An arm joins one motor of a quadcopter to its body and carries 25 N of lift and 0.37 N m of motor torque; one piece must serve left and right corners, which are mirror images, and 12,000 are needed a year. From the motor's axis, with distances along the arm and then across it, the motor has four M3 screws on a 19 mm circle at 45 degrees to the arm, and a central screw head 5.7 mm wide that reaches 1 mm below its mounting face and must be reached from below; the body's plates grip a 5 mm gap from about 110 mm inward, with M3 screws at (-114.2, -7.4) and (-118.8, 5.4). The inner end stops at the craft's centre plane, 111.5 mm sideways from the motor's axis, the arm lying at 34 degrees to that direction, and a 9.4 mm wide wire duct is stuck along the top.

A flat plate turned over is its own mirror image, so one piece fits both sides. It fills the 5 mm gap and is routed from 7075-T6, for aluminium's stiffness and this alloy's strength in a crash.

The neck is 11.5 mm wide, which seats the duct. Six slots with 2 mm ribs between them lighten it by nearly 9 g. They widen from about 4 mm at the root to 8.5 mm near the motor, as the bending moment falls. The worst section is just outside the grip: 25 x 103 / (6.9 x 5² / 6) = 90 MPa, about a fifth of yield.

At the motor, ears 11 mm either side of the axis leave 2.7 mm of metal outside the screw holes. A 10 mm eye clears the central screw and lets a key in. The tip runs about 27 mm past the axis, so it meets an obstacle off the arm's end or to the side before the motor does. It does not shield the motor straight ahead: there the arm reaches 16.1 mm from the axis, and the motor, 33.4 mm wide, 16.7 mm. The inner end is cut along the centre plane, 0.15 mm short of it, so that opposite arms butt without forcing each other apart.

The model, in FreeCAD:

```python
"""Arm. Two of the four lie face down. The roots butt on the craft's centre line."""

import math

import FreeCAD as App
import Part
from FreeCAD import Vector

MOTOR_X, MOTOR_Y, ARM_ANGLE = 111.5, 96.5, 34
ARM_T = 5
M3_HOLE = 3.2
WINDOW_CORNER = 1.7
MID_POST = (10, 34.5)
ARM_NUT = (21, 26.5)
ARM_W, ARM_NECK, ARM_EYE_D, ARM_BUTT, ARM_GAP = 11.5, -16.5, 10, (33, 26), 0.15
ARM_HEAD = [(ARM_NECK, ARM_W / 2, 4), (-12.5, 7.5, 3), (-9.5, 11, 3), (-4.5, 11, 3), (-2, 9.3, 2), (2, 9.3, 2), (4.5, 11, 3),
            (9.5, 11, 3), (11.5, 8.8, 2), (20, 6.3, 20), (27.5, 0, 1.2)]
ARM_ROOT_OUT = [(-106, ARM_W / 2, 8), (-115, 10, 5), (-122, 10, 5)]  # under the clamp plate
ARM_ROOT_IN = [(-123, -4.5, 6), (-118, -12, 3), (-111.5, -12, 3), (-104, -ARM_W / 2, 6)]
ARM_WINDOW = [(11.5, -3, 1), (19, 0, 1), (11.5, 3, 1)]
ARM_SLOT_ENDS, ARM_SLOT_W, ARM_RIB = (-123, -106, -87, -67, -47, -28, -9), (3.8, 8.6), 2
FOOT_PCD = 19  # standard motor foot: four M3 on a 19 mm circle


def outline(points):
    """A face through (x, y, corner radius) points."""
    corners = [Vector(x, y, 0) for x, y, radius in points]
    arcs = []
    for i, (x, y, radius) in enumerate(points):
        corner = corners[i]
        back = (corners[i - 1] - corner).normalize()
        ahead = (corners[(i + 1) % len(corners)] - corner).normalize()
        half = back.getAngle(ahead) / 2
        reach = radius / math.tan(half)
        middle = corner + (back + ahead).normalize() * (radius / math.sin(half) - radius)
        arcs.append((corner + back * reach, middle, corner + ahead * reach))
    edges = []
    for arc, following in zip(arcs, arcs[1:] + arcs[:1]):
        edges.append(Part.Arc(*arc).toShape())
        edges.append(Part.LineSegment(arc[2], following[0]).toShape())
    return Part.Face(Part.Wire(edges))


def flipped(points, sx=-1, sy=1):
    return [(sx * x, sy * y, *rest) for x, y, *rest in points]


def on_arm(x, y):
    """A point of the frame in the coordinates of the rear left arm."""
    point = App.Rotation(Vector(0, 0, 1), -ARM_ANGLE).multVec(Vector(x - MOTOR_X, y - MOTOR_Y, 0))
    return point.x, point.y


def arm_outline(root_out, root_in):
    return outline(flipped(ARM_HEAD, 1, -1)[:-1] + ARM_HEAD[::-1] + root_out + root_in)


def arm_slot(start, end):
    """The slot between two ribs; the ladder's width grows evenly from the root to the motor."""
    first, last = ARM_SLOT_ENDS[0], ARM_SLOT_ENDS[-1]
    side = [(u, (ARM_SLOT_W[0] + (ARM_SLOT_W[1] - ARM_SLOT_W[0]) * (u - first) / (last - first)) / 2, WINDOW_CORNER)
            for u in (start + ARM_RIB / 2, end - ARM_RIB / 2)]
    return outline(side[::-1] + flipped(side, 1, -1))


def hole(x, y, diameter):
    return Part.makeCylinder(diameter / 2, ARM_T + 2, Vector(x, y, -1))


butt = [(*on_arm(ARM_GAP, y), 1) for y in ARM_BUTT]
part = arm_outline(ARM_ROOT_OUT + butt, ARM_ROOT_IN).extrude(Vector(0, 0, ARM_T))

windows = [outline(ARM_WINDOW), *map(arm_slot, ARM_SLOT_ENDS, ARM_SLOT_ENDS[1:])]
cutters = [window.extrude(Vector(0, 0, ARM_T)) for window in windows]
cutters.append(hole(0, 0, ARM_EYE_D))
for angle in (45, 135, 225, 315):
    a = math.radians(angle)
    cutters.append(hole(FOOT_PCD / 2 * math.cos(a), FOOT_PCD / 2 * math.sin(a), M3_HOLE))
for x, y in (on_arm(*MID_POST), on_arm(*ARM_NUT)):
    cutters.append(hole(x, y, M3_HOLE))

result = part.cut(cutters)
Part.show(result)
```
